This plate closes the standing half of a robot reducer and holds its upper bearings. Take heights from the face that lies on the carrier's three posts, which are centred at 60, 180 and 300 degrees.

Each post has M16 threads at radius 124, 21 degrees to either side of its middle, and one at radius 101 in the middle. A taper pin of 16 mm stands at radius 99, 19 degrees off the middle: on the plus side at 60 and 180, on the minus side at 300.

The plate carries:
- a main ball bearing, bore 305, from 0 to 22, which it must press down through a 2 mm ring of 320 mm outside; the load runs round its inner ring;
- three tapered bearings, 47 mm outside, at radius 123 and 0, 120 and 240 degrees. Their cups end at 18.5, with a 2 mm spacer above;
- a centre bearing, 165 outside and 18 wide, from 9 up.

Gear clips turn at 32.7. The bearing puts 61 kN sideways on the plate. Oil must drain into holes in the posts, at radius 134 in their middle. 3,000 a year.

Everything hangs on the bearing seats being true to the carrier's, so the plate is ground while screwed to its own carrier, and the two stay a pair. The blank is a sand casting in ductile iron, turned on both sides.

At 32 mm the plate stays 0.7 under the turning clips and still takes the centre bearing in a seat 23 mm deep. The ledge below that seat has a bore of 154 mm, so it holds the outer ring alone.

The main bearing's seat is 305.08 mm, a tight fit for a load that runs round the ring. A rim of 320 mm hangs over it and presses it down through the spacer. The corner under the rim has a radius of 2 mm, as the tilting load bends the rim there.

Screw heads sink 17 mm into counterbores, out of the gears' way. Grooves in the crank bores take circlips over the spacers, and three 7.5 mm holes drain the oil into the posts.

The model, in CadQuery:

```python
"""End plate."""

from math import cos, radians, sin
import cadquery as cq

LEAD_IN = 1  # at seats and spigots
EDGE = 0.5
PRESS = 0.02
MAIN_PRESS = 0.08  # the arm's moment runs round the main bearings' inner rings; they go on at 80 C
SLIDE = 0.02  # play of the outer rings, which part from their seats when the reducer is opened
MODULE = 2
CENTRE_TEETH = 78
CRANK_TEETH = 45
CRANKS = 3
CRANK_R = MODULE * (CENTRE_TEETH + CRANK_TEETH) / 2
MAIN_BORE = 305
MAIN_W = 22
MAIN_JOURNAL_D = MAIN_BORE + MAIN_PRESS
HUB_OD = 165
HUB_SEAT_D = HUB_OD + SLIDE
TAPER_OD = 47
TAPER_W = 17
TRACK_D = 320
POST_ANGLES = [(k + 0.5) * 360 / CRANKS for k in range(CRANKS)]
POST_SCREWS = [(124, -21), (101, 0), (124, 21)]  # radius, and angle from the middle of a post
DOWEL_R, DOWEL_ANGLES = 99, (19, 19, -19)
DOWEL_D = 16
DOWEL_TAPER = 1 / 50
DOWEL_DEPTH = 22
DOWEL_MOUTH = 18
DRAIN_R = 134
DRAIN_D = 7.5
PLATE_T, PLATE_BORE, PLATE_SEAT_DEPTH = 32, 154, 23
SPACER_T = 2  # main and crank spacers, ground to set the preloads
PLATE_CORNER = 2  # under the rim that holds the upper main bearing down; it also centres the main spacer
PLATE_HOLE_D, COUNTERBORE_D, COUNTERBORE_DEPTH = 17.5, 26, 17
WASHER_T = 1.52
JOURNAL_L = TAPER_W + WASHER_T
BORE_CLIP_T, BORE_GROOVE_D, BORE_GROOVE_W = 1.75, 49.5, 1.85  # DIN 472, 47


def polar(r, angle):
    return r * cos(radians(angle)), r * sin(radians(angle))


def evenly(count, start=0):
    return [start + 360 * k / count for k in range(count)]


CRANK_AT = [polar(CRANK_R, a) for a in evenly(CRANKS)]
POST_SCREW_AT = [polar(r, post + a) for post in POST_ANGLES for r, a in POST_SCREWS]
DOWEL_AT = [polar(DOWEL_R, post + a) for post, a in zip(POST_ANGLES, DOWEL_ANGLES)]
DRAIN_AT = [polar(DRAIN_R, post) for post in POST_ANGLES]


def dowel_seat(height):
    """A corner (r, z) of a taper pin's hole, at a height above the posts' tops."""
    return (DOWEL_D + (DOWEL_DEPTH + height) * DOWEL_TAPER - PRESS) / 2, height


shoulder, seat_floor = MAIN_W + SPACER_T, PLATE_T - PLATE_SEAT_DEPTH
taper = (
    cq.Workplane("XZ")
    .polyline([(0, 0), dowel_seat(0), dowel_seat(PLATE_T), (0, PLATE_T)])
    .close()
    .revolve(360, (0, 0, 0), (0, 1, 0))
)
tapers = cq.Workplane("XY").pushPoints(DOWEL_AT).eachpoint(lambda loc: taper.val().moved(loc))
grooves = (
    cq.Workplane("XY")
    .workplane(offset=JOURNAL_L + SPACER_T + BORE_CLIP_T)
    .pushPoints(CRANK_AT)
    .circle(BORE_GROOVE_D / 2)
    .extrude(-BORE_GROOVE_W)
)

plate = (
    cq.Workplane("XZ")
    .moveTo(PLATE_BORE / 2, 0)
    .lineTo(MAIN_JOURNAL_D / 2 - LEAD_IN, 0)
    .lineTo(MAIN_JOURNAL_D / 2, LEAD_IN)
    .lineTo(MAIN_JOURNAL_D / 2, shoulder - PLATE_CORNER)
    .tangentArcPoint((PLATE_CORNER, PLATE_CORNER))
    .lineTo(TRACK_D / 2, shoulder)
    .lineTo(TRACK_D / 2, PLATE_T - EDGE)
    .lineTo(TRACK_D / 2 - EDGE, PLATE_T)
    .lineTo(HUB_SEAT_D / 2 + LEAD_IN, PLATE_T)
    .lineTo(HUB_SEAT_D / 2, PLATE_T - LEAD_IN)
    .lineTo(HUB_SEAT_D / 2, seat_floor)
    .lineTo(PLATE_BORE / 2, seat_floor)
    .close()
    .revolve(360, (0, 0, 0), (0, 1, 0))
)

# crank bearing seats
plate = (
    plate.faces(">Z")
    .workplane(origin=(0, 0, PLATE_T))
    .pushPoints(CRANK_AT)
    .hole(TAPER_OD)
    .faces("<Z or >Z")
    .edges(cq.selectors.RadiusNthSelector(0))
    .chamfer(EDGE)
    .cut(grooves)
)

# screws, dowels and drains
plate = (
    plate.cut(tapers)
    .faces(">Z")
    .workplane(origin=(0, 0, PLATE_T))
    .pushPoints(POST_SCREW_AT)
    .cboreHole(PLATE_HOLE_D, COUNTERBORE_D, COUNTERBORE_DEPTH)
    .pushPoints(DOWEL_AT)
    .cskHole(DOWEL_D, DOWEL_MOUTH, 90)
    .pushPoints(DRAIN_AT)
    .hole(DRAIN_D)
)

result = plate
```
